Each wheel drive of our rover hangs on the end of a suspension tube, and this piece joins the two. There are six on a rover, twelve a year.

Take the motor's axis as datum. A gearmotor 42 mm across passes through. The drive's housing closes one side and a cap the other; their faces are 32 mm apart and 62 mm across, and both have spigots for a 46 mm bore. Four M4 screws run from cap to housing on a 53 mm circle, at 45 degrees to the tube. The tube is 22 x 2 mm aluminium. It arrives square to the axis, midway between the faces, and its end stands 36 mm from the axis.

At worst the tube sees 42 N m of twist, and the motor reacts with 12 N m. The piece is in full view, in dust and showers.

The twist has to pass from a round tube into a ring, so I give the tube a long blind socket. It is 28 mm deep and bored 22.2, which leaves 0.1 mm all round for epoxy. At 42 N m the bond carries 42,000 / (2π x 11² x 28) = 2 MPa. A countersunk M4 screw across the socket pins it as well. The socket has a floor, so dust in the tube cannot reach the motor.

The ring is 62 mm outside and 46 inside, to match its neighbours, with four 4.5 mm holes. Little metal remains beside them, 1.25 mm towards the bore, but the screws clamp along the ring and do not load that wall. A 20 mm thick web blends the ring into the 30 mm socket.

It is milled from 6061 from both sides and the socket's end, which suits a dozen a year, and painted.

The part in CadQuery (millimetres):

```python
"""Drive mount. The ring round the motor, with a tube socket along +x."""

from math import acos, atan2, cos, degrees, dist, radians, sin
import cadquery as cq

EDGE = 0.5  # lead-in chamfer
CLEAR = {3: 3.4, 4: 4.5, 5: 5.5, 6: 6.6, 8: 9}
SINK = 2.24  # countersink over thread size, ISO 10642
BOND = 0.2  # a bonded seat is so much larger than what it takes
TUBE_D = 22
SOCKET_D, SOCKET_BORE = 30, TUBE_D + BOND
FITTING_T = 32
CROSS_SCREW_IN = 12
MOUNT_D, MOUNT_BORE, MOUNT_MOUTH, MOUNT_FLOOR = 62, 46, 64, 36
MOUNT_WEB_T, MOUNT_WEB_TO = 20, 50
DRIVE_CIRCLE = 53


def polar(r, angle):
    return r * cos(radians(angle)), r * sin(radians(angle))


def ring(d, count, start=0):
    """Points on a bolt circle."""
    return [polar(d / 2, start + 360 * k / count) for k in range(count)]


DRIVE_HOLES = ring(DRIVE_CIRCLE, 4, 45)


def belt(*circles):
    """The outline of a belt round circles (x, y, radius), listed anticlockwise."""
    normals = [degrees(atan2(b[1] - a[1], b[0] - a[0]) - acos((a[2] - b[2]) / dist(a[:2], b[:2]))) for a, b in zip(circles, circles[1:] + circles[:1])]

    def on(c, angle):
        x, y = polar(c[2], angle)
        return c[0] + x, c[1] + y

    outline = cq.Workplane("XY").moveTo(*on(circles[0], normals[-1]))
    for k, c in enumerate(circles):
        start, end = normals[k - 1], normals[k]
        outline = outline.threePointArc(on(c, start + (end - start) % 360 / 2), on(c, end))
        outline = outline.lineTo(*on(circles[(k + 1) % len(circles)], end))
    return outline.close()


def socket_bore(mouth, floor):
    """A blind tube socket along +x, with its lead-in."""
    r = SOCKET_BORE / 2
    return (
        cq.Workplane("XY")
        .polyline([(mouth, 0), (mouth, r + EDGE), (mouth - EDGE, r), (floor, r), (floor, 0)])
        .close()
        .revolve(360, (0, 0), (1, 0))
    )


def cross_hole(body, mouth):
    """The screw across a socket along +x: countersunk in its crown at +z, tapped in the other wall."""
    x = mouth - CROSS_SCREW_IN
    return (
        body.copyWorkplane(cq.Workplane("XY", origin=(0, 0, SOCKET_D / 2)))
        .pushPoints([(x, 0)])
        .cskHole(CLEAR[4], SINK * 4, 90, depth=SOCKET_D / 2)
        .cut(cq.Workplane("XY").center(x, 0).circle(2).extrude(-FITTING_T))
    )


web = belt((0, 0, MOUNT_D / 2), (MOUNT_WEB_TO - 5, -6, 5), (MOUNT_WEB_TO - 5, 6, 5)).extrude(MOUNT_WEB_T / 2, both=True)

mount = (
    cq.Workplane("XY")
    .circle(MOUNT_D / 2)
    .extrude(FITTING_T / 2, both=True)
    .union(web)
    .union(cq.Workplane("YZ").circle(SOCKET_D / 2).extrude(MOUNT_MOUTH))
    .faces(">Z")
    .workplane(origin=(0, 0, 0))
    .hole(MOUNT_BORE)
    .faces(">Z or <Z")
    .edges(cq.selectors.RadiusNthSelector(0))
    .chamfer(EDGE)
    .faces(">Z")
    .workplane(origin=(0, 0, 0))
    .pushPoints(DRIVE_HOLES)
    .hole(CLEAR[4])
    .cut(socket_bore(MOUNT_MOUTH, MOUNT_FLOOR))
)

result = cross_hole(mount, MOUNT_MOUTH)
```
